This piece carries the pivot of a limit switch's rod and closes the end of its housing. Heights are from the joint face on the housing, along the rod's axis.

- Housing: a spigot 10.3 across and 1.3 high; an O-ring 10 x 1 round it; M2 threads, seen from the rod's tip, at 6 to the right and 6.8 up from the axis, and diagonally opposite.
- Stem: a dome of 5 radius centred at 4.7, pressed outward by a spring. Its neck, 4.6 across, tilts to any side and must be stopped at 24°.
- Plunger: a disc 10 across that slides between heights 4.7 and 1.3.
- Rubber cap: 18.4 across, over everything above height 2.5. It needs a barrel of 14 with a groove 0.6 deep from 3.0 to 4.5.
- The machine's surface lies 10.2 below the axis.

At the stop the rod's moment reaches about 0.1 N m. Oil outside, grease inside. 200,000 a year.

Seat, stop, seal and cap groove must all be true to one axis. A zinc die casting forms them together, with a core from below, a cavity from above and two slides for the groove. It is painted black outside.

The dome rests in a cone that touches it on a ring 56° from the axis. Tilted by 24°, that ring lies between 32° and 80° from the stem's own axis, so it never runs onto the neck or off the dome's edge. Above the throat the mouth flares at 24°, and the neck lands along its side. At the end this leaves a wall of 0.8 mm.

The bore is 10.2 mm at the seat and opens by 1° toward the joint, for the core and the disc. A gland 13.1 mm across and 0.75 mm deep squeezes the O-ring by a quarter.

The flange is 19 mm square and clears the machine by 0.7 mm. The cap lies over part of both screw heads, so the holes are countersunk.

CAD program (FreeCAD, mm):

```python
"""Head. z runs from the joint face out along the rod; y points down to the machine."""

import FreeCAD as App
import Part
from FreeCAD import Vector
from math import cos, radians, sin, tan

SIDES = (-1, 1)
DRAFT = 1
SINK_LOW = 0.25
FLANGE_W, FLANGE_T, FLANGE_R = 19, 2.5, 0.8
BARREL_D, BARREL_L, HEAD_END_D, HEAD_L = 14, 5.2, 10.6, 9.1  # the head under its cap
BEAD_Z, BEAD_DEPTH, BEAD_FLANK = (3, 4.5), 0.6, 0.2  # the groove that holds the cap
HEAD_SCREWS = [(side * 6, -side * 6.8) for side in SIDES]  # across and up from the axis
HEAD_HOLE, HEAD_SINK = 2.3, 3.9
GLAND_D = 13.1
GLAND_L = 0.75
PIVOT = 4.7  # the dome's centre from the joint face
DOME_R = 5
SEAT_PLAY = 0.1
TILT = 24
SEAT_ANGLE = 56  # from the axis to the ring on which the dome lies in its conical seat
NECK_D = 4.6


def outline(width, r, z):
    """A square outline with round corners, centred on the axis at a height."""
    c = width / 2 - r
    centres = [(c, c), (-c, c), (-c, -c), (c, -c)]
    arcs = [
        Part.makeCircle(r, Vector(x, y, z), Vector(0, 0, 1), 90 * i, 90 * (i + 1))
        for i, (x, y) in enumerate(centres)
    ]
    edges = []
    for i, arc in enumerate(arcs):
        following = arcs[(i + 1) % 4]
        edges += [arc, Part.makeLine(arc.Vertexes[-1].Point, following.Vertexes[0].Point)]
    return Part.Wire(edges)


def block(width, height, r, draft):
    """A square block up from z = 0; it narrows toward the top."""
    inset = height * tan(radians(draft))
    return Part.makeLoft([outline(width, r, 0), outline(width - 2 * inset, r - inset, height)], True, True)


def turned(*profile):
    """A round body about z from (radius, z) corners."""
    points = [Vector(r, 0, z) for r, z in profile]
    face = Part.Face(Part.makePolygon(points + points[:1]))
    return face.revolve(Vector(0, 0, 0), Vector(0, 0, 1), 360)


def cored_sink(d, mouth, depth, draft):
    """A countersunk hole down from z = 0, as a core pin leaves it."""
    cone = (mouth - d) / 2
    return turned((0, 0), (0, -depth), (d / 2 - (depth - cone) * tan(radians(draft)), -depth), (d / 2, -cone), (mouth / 2, 0))


def seat(r):
    """The height of the head's conical seat at a radius."""
    return PIVOT + (DOME_R - r * sin(radians(SEAT_ANGLE))) / cos(radians(SEAT_ANGLE))


def mouth(z):
    """The radius of the cone that the stem's neck stops on, at a height."""
    return (z - PIVOT) * tan(radians(TILT)) + NECK_D / 2 / cos(radians(TILT))


def barrel():
    """The barrel's outline from the flange up, with its groove."""
    (low, high), radius = BEAD_Z, lambda z: BARREL_D / 2 - (z - FLANGE_T) * tan(radians(DRAFT))
    root = BARREL_D / 2 - BEAD_DEPTH
    return [(radius(FLANGE_T), FLANGE_T), (radius(low), low), (root, low + BEAD_FLANK), (root, high - BEAD_FLANK), (radius(high), high), (radius(BARREL_L), BARREL_L)]


bore = DOME_R + SEAT_PLAY
head = block(FLANGE_W, FLANGE_T, FLANGE_R, 2 * DRAFT)
head = head.fuse(turned((0, FLANGE_T), *barrel(), (HEAD_END_D / 2, HEAD_L), (0, HEAD_L))).removeSplitter()
head = head.cut(turned((0, 0), (bore + seat(bore) * tan(radians(DRAFT)), 0), (bore, seat(bore)), (0, seat(0))))
head = head.cut(turned((0, PIVOT), (mouth(PIVOT), PIVOT), (mouth(HEAD_L), HEAD_L), (0, HEAD_L)))
head = head.cut(Part.makeCone(GLAND_D / 2, GLAND_D / 2 - GLAND_L * tan(radians(3 * DRAFT)), GLAND_L))
for x, z in HEAD_SCREWS:
    at = Vector(x, -z, FLANGE_T - SINK_LOW)
    head = head.cut(Part.makeCylinder(HEAD_SINK / 2, SINK_LOW, at))
    head = head.cut(cored_sink(HEAD_HOLE, HEAD_SINK, FLANGE_T, 2 * DRAFT).translated(at))

result = head.removeSplitter()
Part.show(result)
```
